Flat heaters of mica and thin steel, 2.5 mm thick and 276 mm long, must stay pressed against the walls of a vacuum oven's chamber, and this part spreads the pull of three studs along one line of heater. The M5 studs stand 12 mm out of the wall at -129, +7 and +129 mm from the heater's middle, each with a 12 mm disc spring and a nut that press with 350 N; a second line on the same wall has this spacing turned end for end. A sensor fitting begins 20 mm beside the line, glass wool lies outside, the heater may reach an estimated 370 °C while the wall shifts the end studs by up to 0.7 mm, and eight per oven make 2,400 a year.

Three points have to press on a 276 mm strip of soft stack, with 3 x 350 = 1,050 N in all. A flat strip 20 x 1.2 mm has a second moment of only 2.9 mm⁴ and would bow up between the studs. Two flanges folded to a height of 10 mm raise that to about 400 mm⁴ in the same sheet.

The web is 20 mm wide and keeps 15 mm flat between the folds, so the 12 mm disc springs sit level. The brace runs the heater's full length, because the ends need pressure too.

The holes are 6.5 mm on 5 mm studs. That leaves 0.75 mm a side, more than the studs move as the wall grows. The middle hole lies 7 mm off centre, and the same piece turned round fits the second line.

Type 430 stainless stands this heat without a coating. The blank is laser cut and folded twice, which needs no tooling of its own.

The model, in OpenSCAD:

```openscad
// Heater brace.

$fn = 96;

SHEET = 1.2;  // the brace's thickness; both folds have an inside radius of one thickness
HEATER_L = 276;
BRACE_W = 20;
BRACE_H = 10;
BRACE_END = 9;
BRACE_STAGGER = 7;  // the middle stud stands off centre, in a gap of the heater's winding
BRACE_HOLE = 6.5;  // the holes let the wall grow
BRACE_HOLES = [BRACE_END - HEATER_L / 2, BRACE_STAGGER, HEATER_L / 2 - BRACE_END];

half = BRACE_W / 2;
eps = 0.01;

// A trough's section up to the height top, its lower corners rounded by r about the centres of the folds.
module trough(r, top) {
    fold = 2 * SHEET;
    hull()
        for (x = [fold - half, half - fold])
            translate([x, fold]) {
                circle(r);
                translate([-r, 0]) square([2 * r, top - fold]);
            }
}

// The section of the sheet with its two square folds.
module folded() {
    difference() {
        trough(2 * SHEET, BRACE_H);
        trough(SHEET, BRACE_H + eps);
    }
}

module brace() {
    difference() {
        rotate([90, 0, 0])
            linear_extrude(HEATER_L, center = true)
                folded();
        for (v = BRACE_HOLES)
            translate([0, v, -eps])
                cylinder(d = BRACE_HOLE, h = SHEET + 2 * eps);
    }
}

brace();
```
